- Connects two neighbouring AA cells in series, at one end of a battery case.
- Cells lie side by side, 15 mm apart. One shows its plus nub and the other its flat minus end.
- Datum: closed top of a slot in the case's end wall. The slot is 25.9 mm wide and 0.35 mm deep, and opens downward. A 2 mm lip in front covers 1.4 mm at each side.
- Cell axes lie 15 mm below the datum, 7.5 mm either side of the slot's middle. Cell ends stand 3.5 to 4.1 mm in front of the slot's back, depending on the cell.
- Cells are pushed in from below, often tilted, and must not catch.
- Current about 0.12 A. Must stay put through many changes of cells.
- Outdoor damp. 300,000 a year.

Cell length varies by more than half a millimetre at each end, so both touching points have to spring. One piece of 0.25 mm 301 strip, stainless against damp and nickel plated for low contact resistance, makes the link and both springs, and a progressive die suits the number.

The plate is 26 × 19 mm. Each cell gets its own 5 mm wide tongue, so a long cell does not lift its neighbour's contact. The tongues lean out at 18° and crest 15 mm down, on the cell's axis. Formed about 1.2 mm further out than they sit, they press with roughly 2 N.

Below the crest each tongue bends back, and its tail ends behind the lip, so a tilted cell slides over it. The legs beside the tongues stay flat and run in the slot. Barbs on the two outer edges ramp toward the top: they slide in upward and bite when pulled down.

The model, in FreeCAD:

```python
"""Bridge contact."""

from math import copysign, cos, radians, sin

import FreeCAD as App
import Part
from FreeCAD import Vector

CONTACT_T = 0.25
CASE_X = 28.8
CELL_L = 50.3
CELL_PITCH = 15
BRIDGE_W = 26
CONTACT_H = 19
TANG, TANG_Z = 0.3, (-0.8, -2.8)  # barbs on a contact's edges, drawn into the slot that they bite
TONGUE_W, TONGUE_GAP, TONGUE_ROOT, TONGUE_BEND, TONGUE_RISE, TONGUE_BACK, TONGUE_TAIL = 5, 1, 4, 1.5, 18, 54, 4.8


def strip_section(start, heading, run, t):
    """Section of a bent strip in XZ. Each item of the run is a flat, then a bend's inner radius and angle."""
    (x, z), way = start, radians(heading)
    ends = [(x, z, way)]
    for flat, radius, angle in run:
        x, z = x + flat * cos(way), z + flat * sin(way)
        ends.append((x, z, way))
        if angle:
            r = copysign(radius + t / 2, angle)
            # the middle of the bend, then its end
            for turned in (way + radians(angle / 2), way + radians(angle)):
                ends.append((x + r * (sin(turned) - sin(way)), z + r * (cos(way) - cos(turned)), turned))
            x, z, way = ends[-1]

    left = [Vector(x - t / 2 * sin(way), 0, z + t / 2 * cos(way)) for x, z, way in ends]
    right = [Vector(x + t / 2 * sin(way), 0, z - t / 2 * cos(way)) for x, z, way in reversed(ends)]

    # flats and bends alternate along both sides
    edges = []
    for side, other in ((left, right), (right, left)):
        for i in range(0, len(side) - 1, 3):
            edges.append(Part.LineSegment(side[i], side[i + 1]).toShape())
            if i + 3 < len(side):
                edges.append(Part.Arc(side[i + 1], side[i + 2], side[i + 3]).toShape())
        edges.append(Part.LineSegment(side[-1], other[0]).toShape())
    return Part.Face(Part.Wire(edges))


def tongue_run():
    """The tongue leans out until its crest lies on the cell's end; its tail leads the cell in from behind the case's lip."""
    rise, middle = radians(TONGUE_RISE), TONGUE_BEND + CONTACT_T / 2
    reach = CASE_X - CONTACT_T - CELL_L / 2
    arm = (reach - 2 * middle * (1 - cos(rise))) / sin(rise)
    return [(TONGUE_ROOT, TONGUE_BEND, -TONGUE_RISE), (arm, TONGUE_BEND, TONGUE_BACK), (TONGUE_TAIL, 0, 0)]


def tang(y):
    """Corners of the barb on the contact's edge at y."""
    return [Vector(0, y, TANG_Z[0]), Vector(0, y, TANG_Z[1]), Vector(0, y + copysign(TANG, y), TANG_Z[1])]


width = BRIDGE_W
tongues = (-CELL_PITCH / 2, CELL_PITCH / 2)

piece = Part.makeBox(CONTACT_T, width, CONTACT_H, Vector(-CONTACT_T, -width / 2, -CONTACT_H))
window_w = TONGUE_W + 2 * TONGUE_GAP
for y in tongues:
    corner = Vector(-CONTACT_T, y - window_w / 2, -TONGUE_ROOT + 1 - CONTACT_H)
    piece = piece.cut(Part.makeBox(CONTACT_T, window_w, CONTACT_H, corner))

added = []
for way in (1, -1):
    corners = tang(way * width / 2)
    barb = Part.Face(Part.makePolygon(corners + corners[:1]))
    added.append(barb.extrude(Vector(-CONTACT_T, 0, 0)))

tongue = strip_section((-CONTACT_T / 2, 0), -90, tongue_run(), CONTACT_T).extrude(Vector(0, TONGUE_W, 0))
for y in tongues:
    added.append(tongue.translated(Vector(0, y - TONGUE_W / 2, 0)))

result = piece.multiFuse(added).removeSplitter()
Part.show(result)
```
